This gear sits between a worm and a fixed rack and raises the table of a bench drill.

Take the gear's axis as datum. The worm's axis crosses it at right angles, 22 mm above. The worm has one left-hand start, a pitch diameter of 18.4 mm, an axial pitch of 4.73 mm and a lead angle of 4.7°. The rack's pitch line is 12.8 mm to the side; its teeth are of module 1.5, 20°, slanted by 4.7°, on a bar 16 mm wide. The gear turns on a fixed 9.02 mm steel axle. The housing leaves 17.4 mm along the axle and a round room of 31 mm, whose end corners are rounded by 2 mm.

Lifting puts 220 N on the rack. If someone drills with the table's clamp slack, it is 1,220 N. The gear turns slowly by hand, in thin grease and some dust. Yearly need: 10,000.

Pitch radius and module settle the tooth count: 17. A left-hand helix of 4.7° matches the worm's lead angle, so an ordinary hobbed gear meshes with it at right angles and runs on the slanted rack as well.

I make it 16 mm wide, the full width of the rack, which leaves 0.7 mm at each side. Teeth with sharp ends rub on the housing's rounded corners after 0.56 mm, before the gear's face meets the wall. The blank therefore has a chamfer of 1 mm x 45° round both ends: its faces are 26.6 mm across and meet the flat of the wall, which is 27 mm across. The chamfer stops 0.5 mm outside the pitch line, so the teeth keep their full 16 mm there and at the root. At 1,220 N, with a tooth form factor of about 0.31, bending comes to 1,220 / (16 x 1.5 x 0.31) = 164 MPa.

C45 carries that at the rack. The worm touches such a gear over a small patch only, and there a tooth bends over about twice its height, some 7 mm: 1,220 / (7 x 1.5 x 0.31) = 375 MPa. Normalised C45 yields at about 305 MPa and would not carry it; hardened and tempered, it yields at about 430 MPa and does, with little to spare. The worm also slides on that patch, so the teeth are hardened and tempered. The blank is turned and hobbed on its own bore, which keeps teeth and bore true to each other. The bore is ground after hardening to 9.1 mm and runs on the axle with 0.08 mm of play.

CAD program (build123d, mm):

```python
"""Lift gear. Left-hand helical gear between worm and rack"""

from math import acos, cos, degrees, pi, radians, sin, tan
from build123d import *

PLAY = 0.05
MODULE, PRESSURE_ANGLE = 1.5, 20  # of rack and gear
LIFT_TEETH = 17
LIFT_HELIX = 4.7
LIFT_GEAR_W = 16
LIFT_CHAMFER = 1  # round both ends of the blank: clears the housing's rounded corners
AXLE_D = 9
LIFT_BACKLASH = 0.15
LIFT_PITCH = pi * MODULE / cos(radians(LIFT_HELIX))
LIFT_R = LIFT_TEETH * LIFT_PITCH / (2 * pi)


def polar(r, angle, z=0):
    return Vector(r * cos(radians(angle)), r * sin(radians(angle)), z)


def gear_outline(teeth, pitch_r, shift=0, backlash=0.1):
    """Involute teeth; one points along +x."""
    angle = radians(PRESSURE_ANGLE)
    base, root, tip = pitch_r * cos(angle), pitch_r - (1.25 - shift) * MODULE, pitch_r + (1 + shift) * MODULE
    half = pi / (2 * teeth) + (shift * MODULE * tan(angle) - backlash / 2) / pitch_r + tan(angle) - angle
    radii = [base + (tip - base) * (k / 5) ** 2 for k in range(6)]
    flank = [(r, degrees(half - tan(acos(base / r)) + acos(base / r))) for r in radii]
    with BuildSketch() as outline:
        with BuildLine():
            for k in range(teeth):
                mid, foot = 360 * k / teeth, flank[0][1]
                for side in (-1, 1):
                    Line(polar(root, mid + side * foot), polar(base, mid + side * foot))
                    Spline(*[polar(r, mid + side * a) for r, a in flank])
                ThreePointArc(*[polar(tip, mid + side * flank[-1][1]) for side in (-1, 0, 1)])
                ThreePointArc(polar(root, mid + foot), polar(root, mid + 180 / teeth), polar(root, mid + 360 / teeth - foot))
        make_face()
    return outline.sketch


twist = degrees(LIFT_GEAR_W * tan(radians(LIFT_HELIX)) / LIFT_R)
outline = gear_outline(LIFT_TEETH, LIFT_R, backlash=LIFT_BACKLASH)
with BuildPart() as gear:
    loft([Pos(0, 0, side * LIFT_GEAR_W / 2) * Rot(0, 0, -side * twist / 2) * outline for side in (-1, 1)], ruled=True)
    reach = LIFT_R + MODULE + LIFT_GEAR_W / 2 - LIFT_CHAMFER  # of two 45 degree cones, foot to foot, that trim the ends of the teeth
    with BuildSketch(Plane.XZ):
        Polygon((0, -reach), (reach, 0), (0, reach), align=None)
    revolve(axis=Axis.Z, mode=Mode.INTERSECT)
    Hole(AXLE_D / 2 + PLAY)

result = gear.part
```
